A vacuum oven's door is a 15 mm plate of 304L that would bow under vacuum. This rib stiffens it, inside the door's water box.

- Four stand upright on the plate's front, at 50 and 150 either side of its middle. The box's side bars are centred at 265.
- Each runs between a top and a bottom bar, whose inner faces are 490 apart, and is joined permanently to both and to the plate.
- A 5 mm jacket lies on the ribs' backs and is welded to them through slots 5 wide. A dry cover follows 37 from the plate and must not touch the jacket.
- Load: 0.101 MPa on the plate, which rests on a seal line 660 wide and 650 high. Water reaches 2.5 bar.
- Water enters and leaves in one bay between two ribs. It must reach all five bays, and air must get out at the top.
- 100 a year.

Alone, the plate would bow 0.044 × 0.101 × 650⁴ / (193,000 × 15³) = 1.2 mm. The rib must stop most of that and still let water past. A sawn flat bar of 304L does it, and welds to the plate without a change of metal.

It is 490 long, to fill the space between the bars, and 25 high, which leaves 7 between jacket and cover. Its width of 15 backs the jacket's 5 mm slots with 5 to spare on each side.

Two cross holes of 14 at each end, 15 and 45 in, link the bays. The lower ones spread the water; the upper ones return it and let the air go. They keep away from the middle, where bending is greatest. An outer rib stiffens a strip about 107 wide. At its inner hole this carries 0.101 × 107 × (325² − 200²) / 2 = 355 N·m, and with the 3,470 mm³ that rib and plate keep there, 355,000 / 3,470 = 102 MPa, against a yield of about 170.

The part in build123d (millimetres):

```python
"""Door rib. Welded to the door plate along both sides, from the top bar to the bottom bar; the water passes through two holes at each end."""

from build123d import *

X, Y, Z = Vector(1, 0, 0), Vector(0, 1, 0), Vector(0, 0, 1)
CUT = Mode.SUBTRACT
PANEL_H = 530
RIM_W = 20
DOOR_RIB_T = 15
DOOR_RIB_H = 25
DOOR_RIB_HOLE, DOOR_RIB_HOLES_IN = 14, (15, 45)  # from each end of a rib
DOOR_RIB_L = PANEL_H - 2 * RIM_W


def at(origin, up=Z, along=None):
    """A place: the piece's z points along up, and its x along along."""
    return Location(Plane(origin, x_dir=along or (Y if abs(up.X) > 0.9 else X), z_dir=up))


def block(xs, ys, zs, mode=Mode.ADD):
    with Locations((min(xs), min(ys), min(zs))):
        Box(*(max(s) - min(s) for s in (xs, ys, zs)), align=Align.MIN, mode=mode)


def span(size):
    return -size / 2, size / 2


def drill(d, starts, way, depth):
    with Locations(*[at(start, way) for start in starts]):
        Cylinder(d / 2, depth, align=(Align.CENTER, Align.CENTER, Align.MIN), mode=CUT)


DOOR_RIB_HOLES = [(DOOR_RIB_T / 2, y, DOOR_RIB_H / 2) for inset in DOOR_RIB_HOLES_IN for y in span(DOOR_RIB_L - 2 * inset)]

with BuildPart() as piece:
    block(span(DOOR_RIB_T), span(DOOR_RIB_L), (0, DOOR_RIB_H))
    drill(DOOR_RIB_HOLE, DOOR_RIB_HOLES, -X, DOOR_RIB_T)

result = piece.part
```
